A passive prosthetic foot turns on an axle between two side plates; this is the one on the far side. Datum is the ankle axis and the leg's mid-plane: x to the rear, y up, z outward.

The axle's bearing, 15 x 28 x 7 and sealed, lies at z 23 to 30 and brings up to 1 kN. The part that turns between the plates ends at z 22. The foot plate has its side face at z 27, its top at y -34 and its underside at y -45, with M5 threads in the side at x -19 and 22, y -39.5. Behind the ankle, at x 69, y 25, a 5 mm pin crosses the leg and is kept by clips just outside z 32. A chain pulls it up with 690 N, at z 22.

Grit from the treadmill gets everywhere. We build two feet a year.

Flat work with one deep seat: I mill it from 7075-T6 plate, with boss, bearing seat and outline in one set-up.

The clips leave z 27 to 32, so the plate is 5 mm thick. The bearing needs 7 mm, so a boss of 21 mm radius reaches in to z 23. It also stands on the foot plate's top and puts the axle's downward load straight into it; the two countersunk M5 screws take any upward pull. Behind the bearing 2 mm of floor remain, with a shallow relief and a 12 mm hole through which the axle can be pushed out.

An arm leads back to the pin, with 8 mm radius round a 5.1 mm hole. Where it bends hardest, near x 50, it is 24.6 mm high: 690 N on a 19 mm lever gives 26 MPa. So the rear edge below it can be hollowed out, which saves weight.

CAD program (CadQuery, mm):

```python
"""Far ankle plate. Here z runs inward, against the brief: the plate lies at z -32 to -23."""

import math
import cadquery as cq

CLEAR = {2: 2.4, 3: 3.4, 4: 4.5, 5: 5.5, 6: 6.6}
LEAD_IN = 0.5
ANKLE_BEARING = (15, 28, 7)
ANKLE_SEAT = ANKLE_BEARING[1] - 0.025
HEEL_X, HEEL_Y = 69, 25  # chain pin on the foot
PIN_HOLE = 5.1
ANKLE_IN, PLATE_THICK, PLATE_R, PLATE_TOP, PLATE_EAR_R = 23, 5, 28, 33, 8
PLATE_BACK = [(58, 12), (36, -5), (30, -34)]  # the hollow rear edge
PLATE_BOSS_R, PLATE_RELIEF_D, PLATE_HOLE, PLATE_SCREWS_X = 21, 22, 12, (-19, 22)
FOOT_HALF = 27
FOOT_TOP = -34
FOOT_THICK = 11
FOOT_LOW = FOOT_TOP - FOOT_THICK
PLATE_OUT, PLATE_LOW = FOOT_HALF + PLATE_THICK, FOOT_LOW - 1


def polar(radius, angle):
    return radius * math.cos(math.radians(angle)), radius * math.sin(math.radians(angle))


PLATE_SCREWS = [(x, FOOT_TOP - FOOT_THICK / 2) for x in PLATE_SCREWS_X]

ear_x, ear_y = polar(PLATE_EAR_R, -68)
low = (HEEL_X + ear_x, HEEL_Y + ear_y)
arc_x, arc_y = polar(PLATE_R, 135)

plate = (
    cq.Workplane("XY", origin=(0, 0, -PLATE_OUT))
    .moveTo(*PLATE_BACK[2])
    .lineTo(PLATE_BACK[2][0], PLATE_LOW)
    .lineTo(-PLATE_R - 1, PLATE_LOW)
    .lineTo(-PLATE_R - 1, FOOT_TOP)
    .lineTo(-PLATE_R + 2, -16)
    .lineTo(-PLATE_R, PLATE_TOP - PLATE_R)
    .threePointArc((arc_x, PLATE_TOP - PLATE_R + arc_y), (0, PLATE_TOP))
    .lineTo(HEEL_X, PLATE_TOP)
    .threePointArc((HEEL_X + PLATE_EAR_R, HEEL_Y), low)
    .lineTo(*PLATE_BACK[0])
    .threePointArc(PLATE_BACK[1], PLATE_BACK[2])
    .close()
    .extrude(PLATE_THICK)
)

# the bearing's boss stands on the foot plate
boss = (
    cq.Workplane("XY", origin=(0, 0, -FOOT_HALF))
    .moveTo(-PLATE_BOSS_R, 0)
    .threePointArc((0, PLATE_BOSS_R), (PLATE_BOSS_R, 0))
    .lineTo(PLATE_BOSS_R, FOOT_TOP)
    .lineTo(-PLATE_BOSS_R, FOOT_TOP)
    .close()
    .extrude(FOOT_HALF - ANKLE_IN)
    .edges("|Z")
    .edges("<Y")
    .fillet(2)
)
plate = plate.union(boss)

# bearing seat with its lead-in, relief and through hole
seat_end = -ANKLE_IN - ANKLE_BEARING[2]
bore = (
    cq.Workplane("XZ")
    .polyline(
        [
            (0, -ANKLE_IN),
            (ANKLE_SEAT / 2 + LEAD_IN, -ANKLE_IN),
            (ANKLE_SEAT / 2, -ANKLE_IN - LEAD_IN),
            (ANKLE_SEAT / 2, seat_end),
            (PLATE_RELIEF_D / 2, seat_end),
            (PLATE_RELIEF_D / 2, seat_end - 0.5),
            (PLATE_HOLE / 2, seat_end - 0.5),
            (PLATE_HOLE / 2, -PLATE_OUT),
            (0, -PLATE_OUT),
        ]
    )
    .close()
    .revolve(360, (0, 0), (0, 1))
)
plate = plate.cut(bore)

# the outer face looks along -z, so its local y is reversed
outer = cq.Workplane(cq.Plane(origin=(0, 0, -PLATE_OUT), xDir=(1, 0, 0), normal=(0, 0, -1)))
plate = (
    plate.copyWorkplane(outer)
    .pushPoints([(x, -y) for x, y in PLATE_SCREWS])
    .cskHole(CLEAR[5], 2.24 * 5, 90)
)
plate = plate.copyWorkplane(outer).pushPoints([(HEEL_X, -HEEL_Y)]).hole(PIN_HOLE)

result = plate
```
